- Ten a year, one per exoskeleton.
- It holds the helper's emergency stop button at the wearer's lower right back, facing rearward, where a palm finds it.
- Coordinates: right of the wearer's middle, and rearward from the front face of the crossbar behind the pelvis.
- Crossbar: aluminium, 56 mm high, ends 141 mm from the middle. Its underside is free for mounting.
- Backpack: below the crossbar, its side stands up to 138 mm from the middle and its front 38 mm rearward.
- Hip bracket: comes in to 160 mm at the narrowest setting and reaches 32 mm rearward.
- Thigh: may sweep anything beyond 174 mm.
- Button: 16 mm thread, 30 mm head, 20 mm deep behind its panel, on a 4 mm lead that arrives from the pack's side.
- A hard push: 200 N.

The button's 30 mm head must stand between the pack at 138 mm and the thigh at 174 mm. I centre it at 154 mm, in a box from 139 to 169 mm.

The hip bracket can come in to 160 mm, so the box can't run straight out from the crossbar. An arm passes under the bar to 147 mm. It flares outward only from 41 mm rearward, behind the bracket, and carries the button's panel back to 94 mm.

Such a bent, hollow shape in small numbers is printed in PA12, with 2.5 mm walls. Three are thicker: 6 mm at the lug, 8 mm on the arm's outer side and 5.7 mm along the flare. It is open toward the pack, so the nut and lead go in by hand, and the lead enters through a 6 mm hole.

A lug 12 mm high takes two M4 screws up into the crossbar. Where the arm leaves it, 200 N x 58 mm on 12 x 24 mm gives 10 MPa, which PA12 bears easily.

The model, in build123d:

```python
"""Stop box."""

from collections import namedtuple
from functools import cache
from math import radians, tan
from build123d import *

OUT = (0, 0, 1)
AFT = (-1, 0, 0)
DOWN = (0, -1, 0)
PITCH = {2.5: 0.45, 3: 0.5, 4: 0.7, 5: 0.8, 6: 1, 8: 1.25, 22: 1.5}
TAP_DRILL = {3: 2.5, 4: 3.3, 5: 4.2, 6: 5, 8: 6.8, 22: 20.5}
CLEAR = {2.5: 2.9, 3: 3.4, 4: 4.5, 5: 5.5, 6: 6.6, 8: 9}
EASE = 0.3
Holes = namedtuple("Holes", "kind d depth way mouths through sink", defaults=(True, 0))


def paired(*points):
    """Each point and its image across the X axis."""
    return [(x, k * y) for x, y in points for k in (1, -1)]


def at_z(points, z):
    return [(x, y, z) for x, y in points]


def drilled_depth(holes):
    return holes.depth + (2 * PITCH[holes.d] + 0.2 if holes.kind == "tap" else 0.6 if holes.kind == "ream" else 0)


BUTTON_D = 16
CROSSBAR = (10, 56)
WIDTH_CLAMPS = (90, 128)
PLATE_SCREWS, STOP_BOX_SCREWS, STOP_BOX = paired((50, 16), (-50, 16)), (88, 108), (30, 38)
CROSSBAR_HOLES = [Holes("tap", 8, CROSSBAR[0], OUT, at_z([(k * y, 0) for y in WIDTH_CLAMPS for k in (1, -1)], CROSSBAR[0])), Holes("tap", 5, CROSSBAR[0], OUT, at_z(PLATE_SCREWS, CROSSBAR[0])),
                  Holes("tap", 4, 10, DOWN, [(x - 20, -CROSSBAR[1] / 2, CROSSBAR[0] / 2) for x in STOP_BOX_SCREWS], False)]


def outline(points, radius=0.0):
    """A polygon with rounded corners; a point's third number is its own radius."""
    with BuildSketch() as sketch:
        corners = [p[:2] for p in points]
        area = sum(a[0] * b[1] - a[1] * b[0] for a, b in zip(corners, corners[1:] + corners[:1]))
        Polygon(*(corners if area > 0 else corners[::-1]), align=None)
        for p in points:
            if r := p[2] if len(p) > 2 else radius:
                fillet(sketch.vertices().sort_by_distance((*p[:2], 0))[0], r)
    return sketch.sketch


def block(xs, ys, zs, mode=Mode.ADD):
    with Locations(tuple(sum(pair) / 2 for pair in (xs, ys, zs))):
        Box(*(abs(b - a) for a, b in (xs, ys, zs)), mode=mode)


def lathe(profile):
    """The solid of a closed (radius, z) profile."""
    return Solid.revolve(Face(Wire.make_polygon([(r, 0, z) for r, z in profile])), 360, Axis.Z)


def cut_holes(table):
    for h in table:
        r, deep = h.d / 2, drilled_depth(h)
        mouth = h.sink / 2 or r + EASE * (h.kind != "clear")
        profile = [(0, 0), (mouth, 0), *[(r, r - mouth)] * (mouth > r), (r, -h.depth)]
        if h.through or h.kind == "clear":
            profile += [(0, -h.depth)]
        else:
            core = TAP_DRILL[h.d] / 2 if h.kind == "tap" else r - 0.1
            profile += [(core, -h.depth), (core, -deep), (0, -deep - core * tan(radians(20)) * (h.kind == "tap"))]
        add([Plane(p, z_dir=h.way) * lathe(profile) for p in h.mouths], mode=Mode.SUBTRACT)


STOP_FACE, STOP_WALL, STOP_BACK, STOP_LUG, STOP_LEAD_Z = 94, 2.5, 6, 12, 12
STOP_AXIS = (154, -CROSSBAR[1] / 2 - STOP_BOX[1] / 2)
STOP_ARM, STOP_FLARE, STOP_LUG_Z = ((96, 147), (-6, 35)), 41, (-2, 22)  # the arm under the crossbar, across and rearward, and where it widens to the box


@cache
def make_stop_box():
    """The helper's stop button faces rearward beside the pack, outside the thigh's sweep at every hip width; its box and arm are open toward the pack."""
    (width, high), (x, y), ((start, elbow), (front, rear)) = STOP_BOX, STOP_AXIS, STOP_ARM
    top, inner, outer = -CROSSBAR[1] / 2, x - width / 2, x + width / 2
    plan = [(start, front), (elbow, front, 6), (elbow, STOP_FLARE, 6), (outer, STOP_FLARE + outer - elbow, 6), (outer, STOP_FACE, STOP_WALL), (inner, STOP_FACE), (inner, rear, 3), (start, rear)]
    back, fore, side, face = start + STOP_BACK, front + STOP_WALL, outer - STOP_WALL, STOP_FACE - STOP_WALL
    hollow = [(back, fore), (inner, fore), (inner, STOP_FLARE), (side, STOP_FLARE + side - inner), (side, face), (back, face)]
    with BuildPart() as box:
        extrude(Plane.XZ.offset(-y) * outline(plan), high / 2, both=True)
        extrude(Plane.XZ.offset(-y) * outline(hollow), high / 2 - STOP_WALL, both=True, mode=Mode.SUBTRACT)
        block((STOP_BOX_SCREWS[0] - 28, start), (top - STOP_LUG, top), STOP_LUG_Z)
        cut_holes([Holes("clear", BUTTON_D + 0.4, STOP_WALL, OUT, [(x, y, STOP_FACE)]), Holes("clear", 6, STOP_BACK, AFT, [(start, y, STOP_LEAD_Z)]),
                   Holes("clear", CLEAR[4], STOP_LUG, DOWN, [(x, top - STOP_LUG, w) for x, _, w in CROSSBAR_HOLES[2].mouths])])
    return box.part


result = make_stop_box()
```
